Inside a hollow robot joint, this shaft links the motor's rotor to a reducer cam, a holding brake and an encoder. It runs at up to 4,950 rpm with 0.57 N m peak. Positions in mm from its front end.

- Cable tube Ø15.54 runs through it at another speed.
- Cam: socket Ø24, from 0 to 3; four M1.6 screws on Ø19.2, at 45° to the brake's flats, entering 2.5.
- Seal lip for Ø24: 7.2 to 11.2.
- Bearings 25 × 32 × 4: 14 to 18 and 30.8 to 34.8. The front one takes 50 N thrust both ways, against a 1.2 thick retaining ring for a 25 mm shaft.
- Rotor: bore Ø30, 18.95 to 30.45, bonded.
- Brake disc: 22.6 square hole with corners rounded to Ø25, at 43.85 to 45.25. It slides on from the rear; 0.3 N m.
- Encoder hub: bore Ø22.2, 1.8 deep, seated on the rear end at 47.8, with four screws like the cam's.

Yearly need: 1,000.

Torque hardly matters: at the retaining ring's Ø23.9 groove, the thinnest round between rotor and cam, 0.57 N m gives about 0.3 MPa. Fits and wear decide, so the shaft is 42CrMo4, turned with grinding stock. The seal track is hardened, and track, journals and encoder pilot are ground in one holding.

The bore is Ø16.25, 0.35 mm clear of the tube. The journals are Ø25.006 for a light press, with relief grooves where the wheel runs out. The front bearing sits between a Ø27 shoulder and the retaining ring's groove. A Ø31.5 collar, 0.6 wide, sets the rotor's place on its Ø29.95 seat.

The brake drives on four flats, 22.5 across, cut on a Ø24.8 tail. Behind them a short cone leads down to a full round of Ø22.17, which guides the disc on and then centres the hub. The M1.6 threads are 3.2 deep; on their Ø19.2 circle they leave nearly equal walls of about 0.7 mm inside and outside at the rear.

CAD program (OpenSCAD, mm):

```openscad
/*
Motor shaft. From the front: cam pilot and seal track, retaining ring, bearing, rotor seat, bearing, brake square, encoder pilot.

z runs toward the rear from the joint's output face, so the shaft's front end is at z = 12.8: take 12.8 off z for places from that end.
*/

$fn = 192;
eps = 0.01;

EDGE = 0.3;
LEAD_IN = 0.5;
PILOT_PLAY = 0.03;
GLUE_PLAY = 0.05;
GEAR_PLAY = 0.01;        // on the reducer's ground pilots
BEARING_GRIP = 0.006;    // journals in the middle of k5, for thin C3 bearings
PITCH = 0.35;            // M1.6
STACK_Z = 33.2;
STACK_L = 8.6;
ROTOR_BORE = 30;
ROTOR_L = 11.5;
ROTOR_Z = STACK_Z - (ROTOR_L - STACK_L) / 2;
SHAFT_SEAL = [24, 30, 4];
SHAFT_BEARING = [25, 32, 4];    // size 6705
FRONT_BEARING_Z = 26.8;
REAR_BEARING_Z = 43.6;
FRONT_SHOULDER_Z = FRONT_BEARING_Z + SHAFT_BEARING[2];
WASHER_Z = REAR_BEARING_Z + SHAFT_BEARING[2];
SHAFT_Z = 12.8;
SHAFT_END_Z = 60.6;
SHAFT_BORE = 16.25;
SHAFT_TAIL_D = 24.8;
SHAFT_SHOULDER_D = 27;
COLLAR_D = 31.5;
COLLAR_W = 0.6;
RELIEF_W = 0.7;          // run-out for the wheel
RELIEF_DEPTH = 0.25;
CLIP_GROOVE_D = 23.9;
CLIP_GROOVE_W = 1.3;
CLIP_LAND = 0.8;
CLIP_Z = FRONT_BEARING_Z - CLIP_GROOVE_W;
SQUARE = 22.5;
SQUARE_Z = 55.5;
SQUARE_END_Z = 58.1;
HUB_PILOT_D = 22.2;      // a full round that leads the disc in and centres the hub
HUB_PILOT_Z = 58.7;
SHAFT_PCD = 19.2;        // M1.6 in both ends, for cam and encoder hub
SHAFT_ANGLES = [45:90:315];
SHAFT_THREAD = 3.2;      // tapped 2 d deep; the screws go in 2.5
SHAFT_DRILL = 4.4;

JOURNAL_D = SHAFT_BEARING[0] + BEARING_GRIP;
SHAFT_PILOT_D = HUB_PILOT_D - PILOT_PLAY;
RELIEF_D = SHAFT_BEARING[0] - 2 * RELIEF_DEPTH;
TRACK_D = SHAFT_SEAL[0] - GEAR_PLAY;
TRACK_END_Z = CLIP_Z - CLIP_LAND - LEAD_IN;
ROTOR_SEAT_D = ROTOR_BORE - GLUE_PLAY;

// The outside from front to rear, then the bore back to the front, as [diameter, z]
SHAFT = [
    [TRACK_D - 2 * LEAD_IN, SHAFT_Z],
    [TRACK_D, SHAFT_Z + LEAD_IN],
    [TRACK_D, TRACK_END_Z],
    [JOURNAL_D, TRACK_END_Z + LEAD_IN],
    [JOURNAL_D, FRONT_SHOULDER_Z],
    [SHAFT_SHOULDER_D, FRONT_SHOULDER_Z],
    [SHAFT_SHOULDER_D, ROTOR_Z - COLLAR_W],
    [COLLAR_D, ROTOR_Z - COLLAR_W],
    [COLLAR_D, ROTOR_Z],
    [ROTOR_SEAT_D, ROTOR_Z],
    [ROTOR_SEAT_D, ROTOR_Z + ROTOR_L - EDGE],
    [ROTOR_SEAT_D - 2 * EDGE, ROTOR_Z + ROTOR_L],
    [SHAFT_SHOULDER_D, ROTOR_Z + ROTOR_L],
    [SHAFT_SHOULDER_D, REAR_BEARING_Z],
    [JOURNAL_D, REAR_BEARING_Z],
    [JOURNAL_D, WASHER_Z],
    [SHAFT_TAIL_D, WASHER_Z + LEAD_IN],
    [SHAFT_TAIL_D, SQUARE_END_Z],
    [SHAFT_PILOT_D, HUB_PILOT_Z],
    [SHAFT_PILOT_D, SHAFT_END_Z - EDGE],
    [SHAFT_PILOT_D - 2 * EDGE, SHAFT_END_Z],
    [SHAFT_BORE + 2 * EDGE, SHAFT_END_Z],
    [SHAFT_BORE, SHAFT_END_Z - EDGE],
    [SHAFT_BORE, SHAFT_Z + EDGE],
    [SHAFT_BORE + 2 * EDGE, SHAFT_Z]
];
SHAFT_GROOVES = [    // diameter, z, width
    [RELIEF_D, FRONT_SHOULDER_Z - RELIEF_W, RELIEF_W],
    [RELIEF_D, REAR_BEARING_Z, RELIEF_W],
    [CLIP_GROOVE_D, CLIP_Z, CLIP_GROOVE_W]
];

// The half section to revolve.
module half_section() {
    difference() {
        polygon([for (p = SHAFT) [p[0] / 2, p[1]]]);
        for (g = SHAFT_GROOVES)
            translate([g[0] / 2, g[1]])
                square([(COLLAR_D - g[0]) / 2, g[2]]);
    }
}

// A tapped hole that runs from z = 0 toward -z, with the drill's point.
module tapped(size, thread, depth) {
    core = size - PITCH;
    tip = depth + core / 2 / tan(59);
    rotate_extrude()
        polygon([
            [0, -tip],
            [core / 2, -depth],
            [core / 2, -thread],
            [size / 2, -thread],
            [size / 2, eps],
            [0, eps]
        ]);
}

// Tapped holes on the bolt circle, down from z = 0.
module screw_holes() {
    for (a = SHAFT_ANGLES)
        rotate([0, 0, a])
            translate([SHAFT_PCD / 2, 0, 0])
                tapped(1.6, SHAFT_THREAD, SHAFT_DRILL);
}

difference() {
    rotate_extrude()
        half_section();

    // brake square
    translate([0, 0, SQUARE_Z])
        linear_extrude(height = SHAFT_END_Z - SQUARE_Z + eps)
            difference() {
                circle(r = COLLAR_D);
                square(SQUARE, center = true);
            }

    translate([0, 0, SHAFT_Z])
        rotate([180, 0, 0])
            screw_holes();
    translate([0, 0, SHAFT_END_Z])
        screw_holes();
}
```
